Please design the hatch that closes the battery bay under a robot vacuum cleaner. Customers open it with a cross-head screwdriver to change the pack.

Datum: middle of the recess's aft edge, at the underside; y forward, z up into the machine.

- Recess: 111.2 x 44.8, corners R4.2, 1.8 deep. A round caster well, Ø45 about (0, 62.9), cuts into its front edge and must stay free.
- Two posts at (±45.5, 35.9) end in sockets Ø9.6, 4 deep, with 2.3 bores above.
- At x = ±(43.4 to 50.6) the recess is open upward along its aft edge. Behind that edge there is room above the 2.5 mm floor: 3.8 back and 2.5 high.

The pack, 150 g and 69 long across the machine, lies on the hatch. A drop in the carton at 20 g makes it push outward with 30 N. Nothing may hang below the underside. 100,000 a year.

Two screws at the front and two hooked tongues at the back hold the hatch, so the customer has only two screws to undo.

It is a plate of 110.8 x 44.4 mm, 1.8 mm thick to lie flush, with 0.2 mm of gap all round and a bite for the caster well. Between the screws the pack's 30 N bends it with about 420 N mm. At the bite the plate is 40 mm wide, which gives 20 MPa; ABS bears about twice that.

The tongues are 6 mm wide. They rise through the gaps and reach back over the floor, 1.4 mm thick and with 0.1 mm of play. The hatch goes in tilted, tongues first.

Round each screw a 9.2 mm boss enters the post's socket. The head sinks into a 6.2 mm hole, 2.4 mm deep, and ends level with the underside. The hatch is moulded, and the core rises past the plate's edge to form the undersides of the hooks.

The part in build123d (millimetres):

```python
"""Battery hatch, drawn where it sits in the machine: z counts from the ground and y runs aft. The brief's datum lies at (0, -50.6, 10)."""

from build123d import *

SIDES = (1, -1)  # left, right
WALL = 2.5  # chassis and shell
CLEAR_29 = 3.3
UNDER = 10  # floor clearance
FLOOR = UNDER + WALL
HATCH_X, HATCH_Y, HATCH_T, HATCH_SCREW = 55.4, (-95.2, -50.8), 1.8, (45.5, -86.5)
HATCH_SEAT, HATCH_BOSS = 12.4, 14
HATCH_TONGUE, TONGUE_TOP = (44, 50), FLOOR + 1.5
CASTER_Y = -113.5
CASTER_WELL_D = 45


def mirrored(*places):
    return [(side * x, y) for x, y in places for side in SIDES]


def rect(x0, x1, y0, y1, r=0):
    with BuildSketch() as outline:
        with Locations(((x0 + x1) / 2, (y0 + y1) / 2)):
            if r:
                RectangleRounded(abs(x1 - x0), abs(y1 - y0), r)
            else:
                Rectangle(abs(x1 - x0), abs(y1 - y0))
    return outline.sketch


def discs(d, *places):
    with BuildSketch() as outline:
        with Locations(*(places or [(0, 0)])):
            Circle(d / 2)
    return outline.sketch


def pair(outline):
    return [outline, outline.mirror(Plane.YZ)]


def prism(outlines, z0, z1, draft=0, on=Plane.XY):
    """Solids from z0 to z1 above a plane, which narrow by the draft from z0 on."""
    solids = []
    for outline in outlines if isinstance(outlines, list) else [outlines]:
        for face in outline.faces():
            face, rise = face if face.normal_at().Z > 0 else -face, Vector(0, 0, abs(z1 - z0))
            solid = Solid.extrude_taper(face, rise, draft) if draft else Solid.extrude(face, rise)
            solids.append(on.offset(z0).location * (solid if (solid.center().Z > 0) == (z1 > z0) else solid.mirror(Plane.XY)))
    return solids


def pad(outlines, z0, z1, draft=0, on=Plane.XY):
    add(prism(outlines, z0, z1, draft, on))


def pocket(outlines, z0, z1, draft=0, on=Plane.XY):
    add(prism(outlines, z0, z1, draft, on), mode=Mode.SUBTRACT)


def hatch_outline(grow):
    return rect(-HATCH_X - grow, HATCH_X + grow, HATCH_Y[0] - grow, HATCH_Y[1] + grow, 4 + grow)


top, back = UNDER + HATCH_T, HATCH_Y[1]
with BuildPart() as hatch:
    pad(hatch_outline(0) - discs(CASTER_WELL_D + 0.2, (0, CASTER_Y)), UNDER, top)
    pad(discs(9.2, *mirrored(HATCH_SCREW)), top, HATCH_BOSS)
    pocket(discs(6.2, *mirrored(HATCH_SCREW)), UNDER, HATCH_SEAT)
    pocket(discs(CLEAR_29, *mirrored(HATCH_SCREW)), UNDER, HATCH_BOSS)
    pad(pair(rect(*HATCH_TONGUE, back - 1.8, back)), top, TONGUE_TOP)  # tongues that hook over the floor
    pad(pair(rect(*HATCH_TONGUE, back, back + 2.6)), FLOOR + 0.1, TONGUE_TOP)

result = hatch.part
```
